A table actuator stands in a wet, drained well inside a robot's hull, and this part closes the well above the actuator's rear end, so that the electrics behind it stay dry. Measure forward from the inner face of the hull's rear wall and up from the hull floor. The well's side walls are 70 mm apart. Its open mouth starts 120 mm forward, at the hull's top edge, 248 mm up. The actuator turns on a pin 53 mm forward and 29 mm up, between 34 and 51 degrees of slope; its case reaches 72 mm above its axis. On the dry side, a stop button's barrel ends 40 mm forward, with its underside 153 mm up. The part carries no load but splashing water, and is joined watertight to its steel neighbours. 40 a year are needed.

The part has to pass between the raised actuator and the stop button, so its slope follows the actuator's steepest position. I rise 139 mm over 117 mm, which is 50 degrees. That leaves about 4 mm to the actuator's case at 51 degrees and 9 mm to the button's barrel.

One strip of 3 mm S235, 70 mm wide, does it. It is laser-cut and gets two bends of 40 degrees, so that both flanges stand upright. The lower flange lies 28 mm high against the rear wall, and the upper one stands 18 mm high at the mouth and ends flush with the hull's top. Both give straight edges for a continuous weld. The inner bend radius equals the sheet's thickness. It is coated with the welded hull.

CAD program (CadQuery, mm):

```python
"""Well roof. y runs forward and z up from the ground; the inner face of the hull's rear wall is y = 5, and the hull floor z = 57."""

import math
import cadquery as cq
from cadquery.selectors import NearestToPointSelector

HULL_TOP = 305
PLATE = 5  # thickness of the hull's rear wall, whose outer face is y = 0
WELL = 3
WELL_HALF = 35
WELL_MOUTH = (125, 395)
WELL_ROOF = ((WELL_MOUTH[0] - WELL, HULL_TOP), (WELL_MOUTH[0] - WELL, 287), (PLATE, 148), (PLATE, 120))

# The section of a bent sheet: one face follows WELL_ROOF, the metal lies to its left
top, upper, lower, bottom = WELL_ROOF
bend = math.atan2(upper[0] - lower[0], upper[1] - lower[1])
drop = WELL * math.tan(bend / 2)
back_upper = (upper[0] + WELL, upper[1] - drop)
back_lower = (lower[0] + WELL, lower[1] - drop)

roof = (
    cq.Workplane("YZ")
    .polyline([
        *WELL_ROOF,
        (bottom[0] + WELL, bottom[1]),
        back_lower,
        back_upper,
        (top[0] + WELL, top[1]),
    ])
    .close()
    .extrude(WELL_HALF, both=True)
)

# the inner radius is one thickness
roof = roof.edges(
    NearestToPointSelector((0, *upper)) + NearestToPointSelector((0, *back_lower))
).fillet(WELL)
roof = roof.edges(
    NearestToPointSelector((0, *back_upper)) + NearestToPointSelector((0, *lower))
).fillet(2 * WELL)

result = roof
```
